Design the hub that joins a motor's magnet ring to its gear train and works its one-way pawl. Heights count from the ring's underside.
- Ring: brittle ferrite, bore 9.0 mm, 9 mm high, with two half-round keyways of 0.7 mm radius, one at 96° under a pole's middle. No adhesive.
- Fixed steel pin, 1.5 mm, through the whole hub; 500 to 600 rpm, greased for life.
- Thrust washer's top at -0.7; cover's underside at 21.0; end float 0.3.
- Pole plate at 10 to 11, with a 10.5 mm hole for the hub to pass through.
- Pawl at 11 to 12: needs a cam of 3.2 mm base radius and a 4.6 mm lug. The lug's steep face is at 90° and leads when the rotor turns clockwise, seen from above.
- Drives a 40-tooth wheel, module 0.4, shift -0.35, at 10.6 mm centres, face 12.7 to 14.3.
- Other wheels pass 3.6 mm from the axis, at 12.6 to 15.8, 2.4 mm from it, at 16.2 to 18.6, and 2.9 mm from it, at 19.0 to 20.4.
- Torque up to 8 N mm; 300,000 a year.

With no adhesive allowed, the hub is moulded straight into the ring. Nylon fills the keyways, which carry the torque, and lips 0.5 mm thick and 1 mm wide hold the ring at both ends. A deep core from below keeps the sleeve and its web about 1 mm thick.

The cam's lug has a steep face at 90° and falls away over a 100° ramp, so forward running eases the pawl aside.

Centres of 10.6 mm at module 0.4 need 53 teeth in all, so the pinion has 13. It runs from 12.1 to 14.7, which covers the wheel through the end float. Its tips, at 3.14 mm radius, clear the wheel that passes beside them by over 0.4 mm. The cam's lug ends at 12.1 and the upper lip at 9.5, so with the hub lifted by its 0.3 mm float the lug is still 0.2 mm under that wheel, and the lip 0.2 mm under the pole plate.

Above it a sleeve of 1.9 mm radius reaches 20.7 and limits the float. It clears the wheel that passes at 2.4 mm by 0.5 mm. The bore is 1.6 mm, with a wider grease pocket at each end. The gate sits in a notch 0.4 mm deep, so its pip cannot touch the cover.

The model, in OpenSCAD:

```openscad
// Rotor hub. z = 0 is the underside of the magnet.
// MAGNET_Z, PLATE_Z and COVER_Z count from the underside of the motor's can, 2 mm lower.

$fn = 96;
eps = 0.01;

SHEET = 1.0;
MAGNET_BORE_R = 4.5;
MAGNET_H = 9.0;
MAGNET_Z = 2.0;
MAGNET_KEY_R = 0.7;
MAGNET_LIP = 0.5;
WASHER_T = 0.3;
CAM_R = 3.2;  // a ramped lug rocks the one-way pawl
CAM_LUG_R = 4.6;
CAM_ANGLE = 90;
CAM_RAMP = 100;
POLE_ANGLE = CAM_ANGLE + 6;  // middle of a magnet pole, so that a rotor which the load has run back onto the pawl stands where it starts best
PLATE_Z = 12.0;
DECK_Z = PLATE_Z + SHEET;
DRAFT = 0.6;
CORE_DRAFT = 1;
COVER_Z = 23.0;
MODULE = 0.4;
TEETH = 13;
PRESSURE_ANGLE = 20;
SHIFT = 0.35;  // shift and backlash in modules
BACKLASH = 0.2;
PINION_Z = [1.1, 3.7];  // above the pole plate
END_FLOAT = 0.3;
GEAR_PLAY = 0.1;
HUB_R = 1.9;
HUB_TOP = COVER_Z - DECK_Z - END_FLOAT;
GATE_W = 1.4;  // a notch keeps the gate's pip under the thrust face
GATE_SINK = 0.4;
PIN_D = 2.0;
ROTOR_PIN_D = 1.5;

deck = DECK_Z - MAGNET_Z;
foot = SHEET + WASHER_T - MAGNET_Z;
low = PINION_Z[0];
high = PINION_Z[1];

function polar(r, angle) = r * [cos(angle), sin(angle)];

function involute(angle) = tan(angle) * 180 / PI - angle;

// Centre of the circle through three points
function circumcentre(a, b, c) =
    let (d = 2 * (a.x * (b.y - c.y) + b.x * (c.y - a.y) + c.x * (a.y - b.y)))
    [(a * a) * (b.y - c.y) + (b * b) * (c.y - a.y) + (c * c) * (a.y - b.y),
     (a * a) * (c.x - b.x) + (b * b) * (a.x - c.x) + (c * c) * (b.x - a.x)] / d;

// Round bar, r at z = 0, that narrows upward; over lengthens it below z = 0
module drafted(r, h, taper, over = 0) {
    translate([0, 0, -over])
        cylinder(r1 = r + over * tan(taper), r2 = r - h * tan(taper), h = h + over);
}

// Involute teeth with round roots, the first tooth on +x.
module gear_outline(module_size, teeth, shift) {
    pitch = module_size * teeth / 2;
    base = pitch * cos(PRESSURE_ANGLE);
    tip = pitch + module_size * (1 + shift);
    root = pitch - module_size * (1.25 - shift);
    foot_r = root + 0.25 * module_size;
    step = 360 / teeth;
    at_pitch = (PI / 2 + 2 * shift * tan(PRESSURE_ANGLE) - BACKLASH / 2) / teeth * 180 / PI;

    function half_angle(r) =
        at_pitch + involute(PRESSURE_ANGLE) - involute(acos(min(1, base / r)));

    n = 12;
    radii = [for (k = [0 : n]) foot_r + (tip - foot_r) * k / n];

    // arc between two teeth
    gap = step / 2 - half_angle(foot_r);
    chord = foot_r * sin(gap);
    rise = foot_r * cos(gap) - root;
    root_r = (chord * chord + rise * rise) / (2 * rise);
    sweep = asin(chord / root_r);

    polygon([
        for (k = [0 : teeth - 1]) each concat(
            [for (i = [0 : n]) polar(radii[i], k * step - half_angle(radii[i]))],
            [for (i = [n : -1 : 0]) polar(radii[i], k * step + half_angle(radii[i]))],
            [for (i = [-7 : 7])
                let (a = sweep * i / 8,
                     x = root + root_r * (1 - cos(a)),
                     y = root_r * sin(a),
                     m = (k + 0.5) * step)
                [x * cos(m) - y * sin(m), x * sin(m) + y * cos(m)]]
        )
    ]);
}

// Core of the magnet, with its keys and a lip at each end
module magnet_seat() {
    length = MAGNET_H + 2 * MAGNET_LIP;
    translate([0, 0, -MAGNET_LIP]) {
        cylinder(r = MAGNET_BORE_R, h = length);
        for (angle = [POLE_ANGLE, POLE_ANGLE + 180])  // each key under the middle of a pole
            rotate([0, 0, angle])
                translate([MAGNET_BORE_R, 0, 0])
                    cylinder(r = MAGNET_KEY_R, h = length);
    }
    for (z = [-MAGNET_LIP, MAGNET_H])
        translate([0, 0, z])
            cylinder(r = MAGNET_BORE_R + 1, h = MAGNET_LIP);
}

// The steep face leads when the rotor runs backward
module cam(h) {
    centre = circumcentre([CAM_LUG_R, 0], polar(CAM_LUG_R - 0.5, CAM_RAMP / 2), polar(CAM_R, CAM_RAMP));
    ramp_r = norm([CAM_LUG_R, 0] - centre);
    corner = 0.1;

    drafted(CAM_R, h, CORE_DRAFT);
    rotate([0, 0, CAM_ANGLE]) {
        difference() {
            translate([centre.x, centre.y, 0])
                drafted(ramp_r, h, CORE_DRAFT);
            rotate([-CORE_DRAFT, 0, 0])
                translate([-10, -10, -1])
                    cube([20, 10, h + 2]);
        }
        // round root of the steep face
        difference() {
            translate([CAM_R - corner, eps, 0])
                cube([corner - eps, corner - eps, h]);
            translate([CAM_R, 0, 0])
                cylinder(r1 = 0, r2 = (h + eps) * tan(CORE_DRAFT), h = h + eps);
        }
    }
}

difference() {
    union() {
        difference() {
            magnet_seat();
            translate([0, 0, -MAGNET_LIP])
                drafted(MAGNET_BORE_R - 1, MAGNET_H, CORE_DRAFT, eps);
        }
        translate([0, 0, MAGNET_H])
            mirror([0, 0, 1])
                drafted(HUB_R, MAGNET_H - foot, CORE_DRAFT);
        translate([0, 0, MAGNET_H])
            cam(deck + low - MAGNET_H);
        translate([0, 0, deck + low - eps])
            linear_extrude(high - low + eps)
                gear_outline(MODULE, TEETH, SHIFT);
        // sleeve that limits the end float
        translate([0, 0, deck + high])
            drafted(HUB_R, HUB_TOP - high, DRAFT, eps);
    }

    // a grease pocket at each end of the bore
    translate([0, 0, deck + HUB_TOP])
        mirror([0, 0, 1])
            drafted(PIN_D / 2, HUB_TOP - high, CORE_DRAFT, eps);
    translate([0, 0, foot])
        drafted(PIN_D / 2, MAGNET_H / 3, CORE_DRAFT, eps);

    translate([0, -GATE_W / 2, deck + HUB_TOP - GATE_SINK])
        cube([HUB_R, GATE_W, GATE_SINK + eps]);

    translate([0, 0, foot - 1])
        cylinder(d = ROTOR_PIN_D + GEAR_PLAY, h = deck + HUB_TOP - foot + 2);
}
```
